This is the central frame of a hand-held underwater scooter; it floods with sea water and stands in the sun. From the centre plane (x), mid-length (y, aft positive) and the floor (z), it carries a thruster pylon on each flank at x ±36. Each pylon has an oval foot from y −56 to 85 and z 28 to 68, with screws at y −14 and 44, z 37.2 and 58.2, whose seats stand at x 42.5 and 48.5. Each thruster pushes 39 N forward, 65 mm outboard of the flank. A battery 57 wide and 73 high, centred at z 44, enters from below and slides 12.7 mm aft onto its socket, to rest between y −67 and 35. Behind it a dry housing, lowered from above, ends at y 94.2 and is screwed through the tail at x ±17.7, z 40.7 and 54.7. The housing comes down 16.5 mm forward of its place, with the battery's socket on its front, and then moves aft: its 31 mm spigot passes through the tail at z 47.7. Round the spigot a 48 mm speed knob turns 60° between two stops on the tail, with three detents. A gland for each motor's leads passes through the flank at y 65, z 47.7; its flange is 21.4 long and 30.6 high. A top plate takes six screws at x ±27, y −29, −11 and 16, and a battery cover hinges on a 5 mm pin at y −91.2, z 66.3. A catch on each flank, at y 41 to 47 and z 17.5, holds the cover shut and slides 3 mm aft against a spring to free it. We need 10,000 a year.

Each pylon twists its flank with 39 N × 65 mm = 2.5 N m, and the battery's opening removes the floor that would resist it. I therefore frame the bay: nine ribs at 9 mm pitch, 2.6 mm thick at the deck and 1.6 mm at the foot, run up each flank, and eight of them go on across the deck as beams 7 mm high. The same ribs guide the battery sideways, with 0.25 mm of play on each side near the deck, and two runners under the deck hold its top as closely.

ASA stands up to sun and sea, and injection moulding suits the ribbed shape. One core forms the bay from below and another the tail box from above; slides form the flanks and the tail. The slanted flank vents are blind and at most 2.4 mm deep; beside the battery a lining thickens the wall behind them. Pylon screws go into bosses that stand out to their seats. Knuckles at the nose take the hinge pin.

The model, in build123d:

```python
"""Body shell."""

import math
from functools import cache
from build123d import *

WALL = 2.4  # moulded shells
DRAFT = 1.0
SLIP = 0.25  # play between mouldings that slide on each other
SIDES = (1, -1)  # left, right
PILOT = {2.2: 1.75, 2.9: 2.3, 3.5: 2.8}  # cored holes for thread-forming screws
CLEAR = {2.2: 2.5, 2.9: 3.3, 3: 3.4, 3.5: 4.1}
BODY_HALF, NOSE_Y, TAIL_Y, BELLY_Z, BACK_Z = 36, -97, 97, 2, 100
AXIS_Z = 47.7  # thrusters, root fairings and knob
HULL = [(NOSE_Y, 21, 25.5, -82, 21, 7), (-58, BELLY_Z, 30, -56, 6.5, 3), (85, BELLY_Z, 30, 83, 6.5, 3), (TAIL_Y, 14, 30, 91, 15, 3),
        (TAIL_Y, 82.5, 30, 91, 80, 2), (69, BACK_Z, 30, 67, 94, 2), (-51, BACK_Z, 29, -43, 93, 11), (-74, 88, 27, -66, 78, 7), (NOSE_Y, 68.5, 25.5, -82, 65, 1.5)]
SEAM_Z, DECK_Y, BAY_END_Y = 84.5, -53, 28  # the top plate's seam
TOP_SEAM = [(-78, 98), (-65, 78), (DECK_Y, SEAM_Z), (80, SEAM_Z), (88, 79), (110, 79), (110, 120), (-78, 120)]  # it runs on round nose and tail, so that the cores draw
HINGE_Y, HINGE_Z, KNUCKLE_R, KNUCKLE_HALF = -91.2, 66.3, 5.5, 24
HINGE_PIN_D, LUG_T, LUG_X = 5, 2.5, (5.5, 25.5)
COVER_TOP, COVER_END_Y, SILL_Z, SEAM_GAP = 61.3, 66, 8, 0.3
COVER_SEAM = [(-110, -5), (COVER_END_Y, -5), (COVER_END_Y, SILL_Z), (27, SILL_Z), (22, 26.5), (-57.2, 26.5, 21), (-57.2, 54.5), (-63, COVER_TOP), (-110, COVER_TOP)]
VENT_W, VENT_PITCH, VENT_LEAN, VENT_TOP, VENT_FIRST_Y, FIRST_VENT_Z, VENTS = 4.2, 7.3, 22, 81.5, -48.5, 58, 17
VENT_DEPTH, TAIL_VENT_DEPTH, LINING_X, MID_WALL, TAIL_WALL = 2.4, 1.7, 31.8, 3, 2.7  # the upper vents are blind; the last two are shallower, so that the core draws
NOSE_VENT = [(-75, 64, 1), (-62.5, 64, 1), (-55, VENT_TOP, 0.8)]
TAIL_VENT = [(66.4, 64, 0.8), (76.5, 64, 0.8), (75.5, VENT_TOP, 0.8), (73.5, VENT_TOP, 0.8)]
REAR_FOOT = (27, 73)
FOOT_D = 4
TAIL_DRAIN = (31.2, 70)
TAIL_DRAIN_D = 2
DECK_SCREW_X, DECK_SCREW_Y, DECK_SEAT_Z, DECK_BOSS_Z, DECK_NOTCH = 27, (-29, -11, 16), 86, 88.5, (16, 13)
BAY_RIB_PITCH, BAY_RIBS, BAY_RIB_T, BAY_GUSSET, BEAM_H, RUNNER_X = 9, 9, 2.6, 3.5, 7, 18  # ribs round the battery bay, and the battery's runners
TAIL_FRAME = [(18, 11), (28.6, 16), (29, 30), (35, 30)]  # half the inner edge of a frame in the tail box, under the dry housing
DECK_SCREWS = [(s * DECK_SCREW_X, y) for s in SIDES for y in DECK_SCREW_Y]
CATCH_Z = 17.5
CATCH_TRAVEL = 3
CATCH_NECK = (41, 47)
CATCH_SPRING_END = 57
KNOB_R = 24
KNOB_SWING = 60
KNOB_TRACK_R = 19.3
KNOB_BOSS_D = 7
DIMPLE_D = 3
FAIRING_Y = (-56, 85)
FAIRING_R = 20
FAIRING_SCREWS = [(-14, 42.5), (44, 48.5)]  # y, x of the seat on the shell's boss
FAIRING_SCREW_Z = 10.5
SPIGOT_R = 15.5
HOUSING_SCREWS = [(s * 17.7, t * 7) for s in SIDES for t in SIDES]
PORT_Y = 65
PORT_BOSS_D = 21.4
GLAND_EAR = 12.5
GLAND_EAR_D = 5.6
BATTERY_Z = 44
BATTERY_HALF = (28.5, 36.5)
FLANK = Plane.YZ  # sketches in y, z that run along x
FRONT = Plane.XZ  # sketches in x, z that run along -y


def outline(points):
    """A face in XY through corners (x, y) or (x, y, radius)."""
    spots, arcs = [Vector(p[0], p[1]) for p in points], []
    for k, p in enumerate(points):
        here = spots[k]
        back, on = (spots[k - 1] - here).normalized(), (spots[(k + 1) % len(spots)] - here).normalized()
        radius, half = (p[2] if len(p) > 2 else 0), math.radians(back.get_angle(on)) / 2
        reach = radius / math.tan(half)
        arcs.append((here + back * reach, here + (back + on).normalized() * (radius / math.sin(half) - radius) if radius else None, here + on * reach))
    edges = []
    for (a, middle, b), (following, _, _) in zip(arcs, arcs[1:] + arcs[:1]):
        if middle is not None:
            edges.append(Edge.make_three_point_arc(a, middle, b))
        if (following - b).length > 1e-5:
            edges.append(Edge.make_line(b, following))
    face = Face(Wire(edges))
    return face if face.normal_at().Z > 0 else -face


def inset(points, by):
    """The same corners, with every side moved inward."""
    spots, moved = [Vector(p[0], p[1]) for p in points], []
    hand = math.copysign(1, sum(a.cross(b).Z for a, b in zip(spots, spots[1:] + spots[:1])))
    for k, p in enumerate(points):
        a, b = (spots[k] - spots[k - 1]).normalized(), (spots[(k + 1) % len(spots)] - spots[k]).normalized()
        shift = Vector(-a.Y - b.Y, a.X + b.X) * (hand * by / (1 + a.dot(b)))
        radius = p[2] if len(p) > 2 else 0
        moved.append((p[0] + shift.X, p[1] + shift.Y, radius and max(radius - by * math.copysign(1, hand * a.cross(b).Z), 0.2)))
    return moved


def box(x0, x1, y0, y1, radius=0):
    return [(x0, y0, radius), (x1, y0, radius), (x1, y1, radius), (x0, y1, radius)]


def centred(half_x, half_y, radius=0):
    return box(-half_x, half_x, -half_y, half_y, radius)


def both(half):
    """A whole outline from its half on +x."""
    return [*half, *[(-p[0], *p[1:]) for p in reversed(half) if p[0]]]


def slope(degrees):
    return math.tan(math.radians(degrees))


def prism(points, start, end, draft=0.0, on=Plane.XY):
    """An outline drawn from start to end along the plane's normal; it narrows toward end by the draft."""
    first = on.offset(start) * outline(points)
    if not draft:
        return Solid.extrude(first, on.z_dir * (end - start))
    last = on.offset(end) * outline(inset(points, abs(end - start) * slope(draft)))
    return Solid.make_loft([first.outer_wire(), last.outer_wire()], ruled=True)


def peg(d, start, end, draft=0.0, at=(0, 0), on=Plane.XY):
    """A round boss or core pin of diameter d at start, which narrows toward end by the draft."""
    foot = Plane(on.from_local_coords((*at, start)), x_dir=on.x_dir, z_dir=on.z_dir * math.copysign(1, end - start))
    length = abs(end - start)
    return Solid.make_cone(d / 2, d / 2 - length * slope(draft), length, foot) if draft else Solid.make_cylinder(d / 2, length, foot)


def turned(points):
    """A section (radius, z) turned about z."""
    return Solid.revolve(Plane.XZ * outline(points), 360, Axis.Z)


def pair(shape):
    """A feature and its mirror image across x = 0."""
    return [shape, shape.mirror(Plane.YZ)]


def cut(tools):
    add(tools, mode=Mode.SUBTRACT)


def stadium(half_x, half_y):
    return centred(half_x, half_y, min(half_x, half_y) - 0.01)


def polar(radius, degrees):
    return radius * math.cos(math.radians(degrees)), radius * math.sin(math.radians(degrees))


def blended(corners, blends):
    edges, ends = [], []
    for k, (p, reach) in enumerate(zip(corners, blends)):
        ends.append([p + (corners[j % len(corners)] - p).normalized() * reach for j in (k - 1, k + 1)])
    for p, (a, b), (following, _) in zip(corners, ends, ends[1:] + ends[:1]):
        edges += [Edge.make_bezier(a, p, b), Edge.make_line(b, following)]
    return Wire(edges)


@cache
def hull(wall=0.0):
    """The chamfered yellow body as one solid. With wall: the room inside."""
    band, flank = inset([r[:2] for r in HULL], wall), inset([r[3:5] for r in HULL], 0.4 * wall)
    blends = [r[5] for r in HULL]
    crease = lambda s: blended([Vector(s * (r[2] - 0.4 * wall), p[0], p[1]) for r, p in zip(HULL, band)], blends)
    side = lambda s: blended([Vector(s * (BODY_HALF - wall), p[0], p[1]) for p in flank], blends)
    return Solid.make_loft([side(-1), crease(-1), crease(1), side(1)], ruled=True)


def hull_core(start, end, wall=WALL):
    """The hull's plan, a wall smaller, as a drafted core."""
    nose, tail = HULL[0], HULL[3]
    return prism(inset(both([(nose[2], NOSE_Y), (BODY_HALF, nose[3]), (BODY_HALF, tail[3]), (tail[2], TAIL_Y)]), wall), start, end, 0.6)


def across(points, half=60):
    return prism(points, -half, half, on=FLANK)


def aft(y=0.0, z=AXIS_Z):
    """A plane that faces aft, with its y up."""
    return Plane((0, y, z), x_dir=(-1, 0, 0), z_dir=(0, 1, 0))


def fairing_outline(grow=0.0):
    return inset(box(*FAIRING_Y, AXIS_Z - FAIRING_R, AXIS_Z + FAIRING_R, FAIRING_R - 0.01), -grow)


def vent(y, z0, z1, width=VENT_W):
    """A slanted slot whose top lies at y."""
    lean = (z1 - z0) * slope(VENT_LEAN)
    return [(y - lean - width / 2, z0, 0.8), (y - lean + width / 2, z0, 0.8), (y + width / 2, z1, 0.8), (y - width / 2, z1, 0.8)]


def flank_cut(points, depth=4.5):
    return pair(prism(points, BODY_HALF + 1, BODY_HALF - depth, on=FLANK))


def hinge_notches():
    return pair(prism(box(-105, HINGE_Y + 6, 50, HINGE_Z + 6.2, 2.5), KNUCKLE_HALF, 40, on=FLANK))


def hinge_bore(start, end):
    """The pin's hole, with a groove that cores out the knuckle."""
    groove = [(HINGE_Y + y, HINGE_Z + z, 0.4) for y, z in (polar(1, -20), polar(4.5, 58), polar(4.5, 82), polar(1, 160))]
    return peg(HINGE_PIN_D + 0.1, start, end, at=(HINGE_Y, HINGE_Z), on=FLANK) + prism(groove, start, end, on=FLANK)


def bay_core():
    """From below: the battery bay, and the thicker flanks beside the dry housing."""
    return (hull_core(SILL_Z - 1, 99) & prism(box(-50, 50, -110, BAY_END_Y), 0, 110)) + (hull_core(SILL_Z - 1, 99, MID_WALL) & prism(box(-50, 50, BAY_END_Y, COVER_END_Y + SEAM_GAP), 0, 110))


def tail_core():
    """From above: the tail box. Its flanks are thicker than its end."""
    return (Pos(0, TAIL_WALL - WALL) * hull_core(SEAM_Z + 0.5, 0, TAIL_WALL)) & prism(box(-50, 50, COVER_END_Y + SEAM_GAP, 110), 0, 110)


def bay_ribs():
    return [DECK_Y + 1.5 + k * BAY_RIB_PITCH for k in range(BAY_RIBS)]


def bay_framing():
    """A lining behind the vents, and ribs that run up each flank to a gusset under the deck: they carry the thrusters, and guide the battery sideways."""
    guide, deck, half = BATTERY_HALF[0] + SLIP, SEAM_Z - WALL, BAY_RIB_T / 2
    (front, sill, _), low = NOSE_VENT[0], FIRST_VENT_Z - 1.6
    lining = across([(front - 2, sill - 1.6), (front + 13, sill - 1.6), (front + 16, low), (BAY_END_Y, low), (BAY_END_Y, SEAM_Z), (front - 2, SEAM_Z)]) - across(fairing_outline(0.4))
    lining &= prism(box(LINING_X, BODY_HALF + 1, -110, 110), SEAM_Z, low, 0.55)
    foot = COVER_SEAM[4][1]
    side = prism([(guide - BAY_GUSSET - 1, deck + 1), (guide, deck - BAY_GUSSET), (guide + 0.5, foot), (BODY_HALF + 1, foot), (BODY_HALF + 1, deck + 1)], -110, 110, on=FRONT)
    ribs = [side & prism(box(0, 50, y - half, y + half), deck + 1, foot, 0.52) for y in bay_ribs()]
    return pair((lining + ribs) & hull(WALL / 2))


def tail_frame():
    front = COVER_END_Y + SEAM_GAP
    return prism(both([*TAIL_FRAME, (TAIL_FRAME[-1][0], 0)]), -front, -front - WALL, on=FRONT) & prism(box(-50, 50, front, front + WALL), 0, TAIL_FRAME[-1][1], 0.52) & hull(WALL / 2)


def knob_track(degrees):
    return polar(KNOB_TRACK_R, degrees)


def knob_stop(side):
    """A block on the tail, which the knob's magnet boss meets."""
    first = KNOB_SWING / 2 + math.degrees(math.asin(KNOB_BOSS_D / 2 / KNOB_TRACK_R))
    corners = [(KNOB_TRACK_R + 2.3 * out, 90 + side * (first + on)) for out, on in ((-1, 0), (1, 0), (1, 16), (-1, 16))]
    return prism([(*polar(*corner), 0.5) for corner in corners], TAIL_Y, TAIL_Y + 3, 3, aft())


def pylon_bosses():
    return [((y, AXIS_Z + s * FAIRING_SCREW_Z), seat) for y, seat in FAIRING_SCREWS for s in SIDES]


def gland_flange():
    return stadium(PORT_BOSS_D / 2, GLAND_EAR + GLAND_EAR_D / 2)


margin, deck, deck_front, deck_end = across(fairing_outline(2)), SEAM_Z - WALL, DECK_Y - 1, BAY_END_Y - 3
with BuildPart() as shell:
    add(hull())
    cut([hull(WALL - 0.2) & core for core in (bay_core(), tail_core())])
    add([*bay_framing(), tail_frame()])
    add(prism(box(-BODY_HALF + 1.5, BODY_HALF - 1.5, deck_front, deck_end), deck, SEAM_Z))
    cut([across(TOP_SEAM), across(inset(COVER_SEAM, -SEAM_GAP))])
    # hinge knuckles
    cut([across(box(-105, HINGE_Y - 3.4, 50, 75)), across(box(-105, HINGE_Y + 5, 50, HINGE_Z + 1), KNUCKLE_HALF + 1)])
    add(across([(HINGE_Y - KNUCKLE_R, HINGE_Z - KNUCKLE_R, 5.5), (HINGE_Y + 4, HINGE_Z - KNUCKLE_R, 4), (HINGE_Y + 4.3, HINGE_Z + 9.5), (HINGE_Y - KNUCKLE_R, HINGE_Z + 2.2, 4)], KNUCKLE_HALF))
    cut([*hinge_notches(), *pair(prism(box(LUG_X[0] - LUG_T / 2 - 0.5, LUG_X[0] + LUG_T / 2 + 0.5, -105, HINGE_Y + 6), 55, HINGE_Z + 6.2, 0.55)), hinge_bore(-30, 30)])
    # the deck's beams, runners that lead the battery onto its plug, seats of the top plate's screws and of the pylons, the knob's stops and rim, feet
    cut(prism(box(-DECK_NOTCH[0], DECK_NOTCH[0], DECK_NOTCH[1], BAY_END_Y + 5, 4), deck, SEAM_Z, DRAFT))  # lets the battery's socket pass
    beam, reach = both([(BODY_HALF - WALL - 0.5, SEAM_Z), (DECK_SCREW_X - 2, SEAM_Z + BEAM_H)]), BAY_RIB_T / 2 - 0.1
    add([prism(beam, -y - 2, -y + 2, on=FRONT) & prism(box(-40, 40, y - reach, y + reach), SEAM_Z, SEAM_Z + BEAM_H, DRAFT) for y in bay_ribs() if y < DECK_NOTCH[1]])
    add(pair(prism(box(RUNNER_X - 1, RUNNER_X + 1, deck_front, deck_end), deck, BATTERY_Z + BATTERY_HALF[1] + SLIP, 10)))
    add([*(peg(10.4, SEAM_Z, DECK_BOSS_Z + 0.8, 2, at) for at in DECK_SCREWS),
         *pair(prism(fairing_outline(-WALL - SLIP), BODY_HALF, BODY_HALF + 1.2, 10, FLANK) - across(fairing_outline(-WALL - 2)) - across(box(PORT_Y - PORT_BOSS_D / 2, 100, 0, 100))),
         *(boss for at, seat in pylon_bosses() for boss in pair(peg(7.2, seat, BODY_HALF, -DRAFT, at, FLANK))),
         *(knob_stop(s) for s in SIDES), aft() * turned([(KNOB_R + 0.2, TAIL_Y - 0.3), (KNOB_R + 3, TAIL_Y - 0.3), (KNOB_R + 1.2, TAIL_Y + 0.9), (KNOB_R + 0.6, TAIL_Y + 0.9)]),
         *pair(peg(FOOT_D, BELLY_Z + 0.5, 0, 5, REAR_FOOT))])
    # vents
    slots = [vent(VENT_FIRST_Y + k * VENT_PITCH, NOSE_VENT[0][1] if k else FIRST_VENT_Z, VENT_TOP) for k in range(VENTS)]
    for points in (NOSE_VENT, *slots, TAIL_VENT):
        depth = VENT_DEPTH if max(p[0] for p in points) < COVER_END_Y else TAIL_VENT_DEPTH
        cut(pair(flank_cut(points, depth)[0] - margin))
    # screw holes, windows for the glands, the tail's drains, slots of the cover catches and their springs, the spigot's hole and three detents
    cut([*(peg(6.1, SEAM_Z - 3, DECK_SEAT_Z, DRAFT, at) + peg(CLEAR[2.9], SEAM_Z, DECK_BOSS_Z, at=at) + peg(6.2, DECK_BOSS_Z, DECK_BOSS_Z + 1, -20, at) for at in DECK_SCREWS),
         *(hole for at, seat in pylon_bosses() for hole in pair(peg(PILOT[3.5], seat, BODY_HALF - 1, 0.5, at, FLANK))),
         *flank_cut([(PORT_Y + y, AXIS_Z + z, r) for y, z, r in inset(gland_flange(), -0.8)]), *pair(peg(TAIL_DRAIN_D, 0, SILL_Z, at=TAIL_DRAIN)),
         *flank_cut(box(CATCH_NECK[0], CATCH_NECK[1] + CATCH_TRAVEL, CATCH_Z - 3, CATCH_Z + 3)), *flank_cut(box(CATCH_NECK[1], CATCH_SPRING_END, CATCH_Z - 1.6, CATCH_Z + 1.6)),
         peg(2 * SPIGOT_R + 0.6, TAIL_Y - 5, TAIL_Y + 1, on=aft()), *(peg(CLEAR[2.9], TAIL_Y - 5, TAIL_Y + 1, at=at, on=aft()) for at in HOUSING_SCREWS),
         *(peg(DIMPLE_D, TAIL_Y, TAIL_Y - 0.7, 60, knob_track(270 + k * KNOB_SWING / 2), aft()) for k in (-1, 0, 1))])

result = shell.part
```
